A U-shaped push rail on a hospital robot cart is bolted at its two ends and would swing about those bolts. One of these parts on each leg gives it a second fixing.

- The rail is stainless tube, 32 mm in diameter, polished after welding.
- The fixing bolt is an M8 cap screw with a 13 mm head. It runs across the U, square to its legs, 24 mm below the tube's axis.
- The bolt clamps the part against the end of a 20 mm round spacer on the cart's side. The spacer is cut to suit.
- The part sits on the inner flank of the tube.
- A 250 N load on the rail's far end, 420 mm from the end bolts, reaches the two second bolts 205 mm from them: about 255 N each.
- It is wiped with disinfectant.
- Two per cart, 120 a year.

It is welded to a polished stainless rail, so it is 304 as well. A flat plate 5 mm thick does the job, laser cut with its hole and ready to weld.

The plate stands against the tube's inner flank. Its upper edge is 40 mm wide and reaches 3 mm past the line where plate and tube touch, which leaves a ledge for a fillet weld. From there it tapers to 22 mm at the foot, with rounded corners. Below the line the tube curves away from the plate: a second bead fills this groove and meets the first round both ends, so that no disinfectant creeps in between.

The 9 mm hole lies 24 mm below the tube's axis. The tube's underside is then 8 mm from the bolt's axis, and the 13 mm head clears it by 1.5 mm.

Beside the hole about 18 mm of width remains: 255 N / (18 × 5) = 3 MPa. The thickness is there for welding and handling, not for strength.

The model, in CadQuery:

```python
"""Cart rail lug. The origin lies on the bolt's axis; the tube's axis is 24 mm up along y, and the tube touches the face at z = 5."""

import cadquery as cq

CLEARANCE = {2.5: 2.9, 3: 3.4, 4: 4.5, 5: 5.5, 6: 6.6, 8: 9, 10: 11, 12: 13.5}
RAIL = 32
RAIL_LUG = 5
CART_STAY_BOLT = 8

bolt = CART_STAY_BOLT

drop = RAIL / 2 + bolt
result = (
    cq.Workplane("XY")
    .polyline([(-20, drop + 3), (-11, -11), (11, -11), (20, drop + 3)])
    .close()
    .extrude(RAIL_LUG)
    .edges("|Z and >Y")
    .fillet(3)
    .edges("|Z and <Y")
    .fillet(8)
    .faces(">Z")
    .workplane(origin=(0, 0, 0))
    .hole(CLEARANCE[bolt])
)
```
